An actuator's rod is screwed onto its drive nut until the eye at its far end stands at the right angle. This piece then locks it there, and also works a switch strip. Distances run forward from the nut's rear face.

- Nut: a shoulder at 28 mm, then external M25 x 1 from 30 mm.
- Rod: 28 mm outside, its end face at 35 mm. It pushes and pulls with up to 9,200 N, where the actuator's overload clutch slips. Setting the angle can shift it by up to half a thread pitch.
- Tube round both: bore 34 mm.
- A strip lies along the tube, 17 mm from the axis. Near full stroke this piece's front face must push its bent tab, 8 mm wide, which reaches in to 14.3 mm from the axis. The push is 13 N, at whatever angle the piece is locked.
- It is tightened with a hand tool before nut and rod slide into the tube.

Locking two threaded parts at any angle needs a counter-nut, here a plain ring with M25 x 1 inside. A push on the rod bears on the ring, but 9,200 N puts only about 30 MPa of shear in 5 mm of thread, so free-cutting steel is enough; the ring is turned and threaded from tube.

It is 5 mm thick. Between the nut's shoulder and the rod there are 7 mm, so 2 mm remain, more than the 0.5 mm that setting the angle can use.

The outside radius has to suit the strip. At 15.8 mm the ring overlaps the tab by 1.5 mm, of which a chamfer takes 0.3, yet clears the strip's flat by 1.2 mm and the tube's bore by the same.

A hexagon would present a changing edge to the tab, so the ring stays round, with four notches for a hook spanner. They are 1.5 mm deep and run only 3 mm from the rear face. The last 2 mm at the front are a full ring, which meets the tab at every angle.

The model, in CadQuery:

```python
"""Jam ring. It locks the rod on the nut where the front eye's hole lies parallel to the rear one's.

Z runs forward from the ring's rear face, which stands 30 mm from the nut's rear face.
"""

import cadquery as cq

ROD_THREAD = (25, 1)
NUT_LOBE_R = 15.8
JAM_RING_L, JAM_NOTCHES = 5, (4, 5, 1.5, 3)  # for a hook spanner: count, diameter of the round cut (4.4 wide at the rim), depth, length


def jam_notches():
    count, width, depth, length = JAM_NOTCHES
    return (
        cq.Workplane("XY")
        .polarArray(NUT_LOBE_R - depth + width / 2, 180 / count, 360, count)
        .circle(width / 2)
        .extrude(length)
    )


jam = (
    cq.Workplane("XY")
    .circle(NUT_LOBE_R)
    .extrude(JAM_RING_L)
    .edges("%CIRCLE")
    .chamfer(0.3)
    .faces(">Z")
    .workplane()
    .hole(ROD_THREAD[0])
    .cut(jam_notches())
)

result = jam
```
